- Connects a lifting unit to the guide blocks of a gantry beam, reaching round the beam's fixed cover.
- Datum: centre of the plane on the blocks' tops; x along the beam, u up, z toward the lifting unit.
- Four blocks at x ±28.5, u ±27, each with M3 threads 20 × 25 apart, 4 deep.
- Belt clamp behind, on the same plane: M4 at x ±8, u 3.
- Fixed cover: u ±39, z 9 to 17.
- Lifting unit's back at z 19: M5 at x ±10, u ±45; 4 mm dowels at (29, 45) and (−29, −45).
- Home flag on the end facing −x: M3 at u 32 and 39, z 4.
- Travel 300 plus 5 free at each end, between buffers whose faces stand 410 apart.
- Load: 180 N down, 20 N m tipping forward.
- 200 needed yearly.

The cover stands between blocks and lifting unit, so the part has to be a shallow U: an 8 mm web behind the cover and two ears, 10 mm wide and 19 mm high, past its edges. Clearance to the cover is 1 mm at the web and at each ear. Length follows from the travel: 410 − 300 − 10 = 100 mm.

It is milled from 6061 plate. The outer block screws sit at u 39.5, right at the ears' inner faces at u 40, so their 6 mm counterbores cut into the ears. These holes are therefore made before the channel. The ears' M5 threads and dowels lie between these bores.

Under each M3 head 4.9 mm of metal is left, so an 8 mm screw enters the block by 3.1 mm and can't bottom. The 20 N m tipping load pulls 20 / 0.09 = 222 N on the upper pair of M5 screws, light work for them.

CAD program (CadQuery, mm):

```python
"""X carriage. Its two ears reach round the beam's cover."""

import cadquery as cq

PITCH = {3: 0.5, 4: 0.7, 5: 0.8, 6: 1.0}
CLEAR = {3: 3.4, 4: 4.5, 5: 5.5, 6: 6.6}
COUNTERBORE = {3: 6, 4: 7.5, 5: 9.5}
LEAD_IN = 0.4
DOWEL, PRESS = 4, 0.02  # holes for pressed pins are reamed so much under size
RAIL_U = 27
RAIL_15 = dict(w=15, h=10, pitch=40, length=440, top=16, gap=4, block=(42.1, 32), holes=(20, 25), deep=4)  # MGN15C
CLAMP_SCREW_X = (-8, 8)
CLAMP_TOP_U = 3
CARRIAGE_L, CARRIAGE_T, BLOCK_X = 100, 8, 28.5
BLOCK_GRIP, CLAMP_GRIP = 4.9, 3.5  # metal under the screw heads
SENSOR_U = 24
FLAG_SCREWS = (8, 15)
EAR_W, EAR_H, EAR_U, EAR_SCREW_X, EAR_DOWEL_X = 10, 19, 45, 10, 29


def corners(a, b, at=(0, 0)):
    return [(at[0] + i * a / 2, at[1] + j * b / 2) for i in (-1, 1) for j in (-1, 1)]


def both_sides(half):
    """A symmetric outline from its right half."""
    return half + [(-x, y) for x, y in reversed(half)]


def tapped(body, points, m, depth):
    """A blind thread over its tap drill."""
    drill = round((m - PITCH[m]) * 20) / 20
    return body.pushPoints(points).hole(m, depth).pushPoints(points).hole(drill, depth + 2 * PITCH[m])


BLOCKS = corners(2 * BLOCK_X, 2 * RAIL_U)
BLOCK_SCREWS = [p for at in BLOCKS for p in corners(*RAIL_15["holes"], at)]

out = EAR_U + EAR_W / 2
carriage = (
    cq.Workplane("YZ")
    .polyline(both_sides([(out, 0), (out, EAR_H), (out - EAR_W, EAR_H), (out - EAR_W, CARRIAGE_T)]))
    .close()
    .extrude(CARRIAGE_L / 2, both=True)
)

# Holes for block and belt clamp screws, bored down from the top of the ears
carriage = (
    carriage.copyWorkplane(cq.Workplane("XY", origin=(0, 0, EAR_H)))
    .pushPoints(BLOCK_SCREWS)
    .cboreHole(CLEAR[3], COUNTERBORE[3], EAR_H - BLOCK_GRIP)
    .pushPoints([(x, CLAMP_TOP_U) for x in CLAMP_SCREW_X])
    .cboreHole(CLEAR[4], COUNTERBORE[4], EAR_H - CLAMP_GRIP)
)

# Ear screws, and dowel bores with a lead-in
carriage = tapped(carriage, corners(2 * EAR_SCREW_X, 2 * EAR_U), 5, 12)
carriage = carriage.pushPoints([(s * EAR_DOWEL_X, s * EAR_U) for s in (-1, 1)]).cskHole(
    DOWEL - PRESS, DOWEL - PRESS + 2 * LEAD_IN, 90
)

# Flag screws in the left end
left_end = cq.Workplane("ZY", origin=(-CARRIAGE_L / 2, 0, 0))
carriage = tapped(
    carriage.copyWorkplane(left_end), [(CARRIAGE_T / 2, SENSOR_U + u) for u in FLAG_SCREWS], 3, 6
)

result = carriage
```
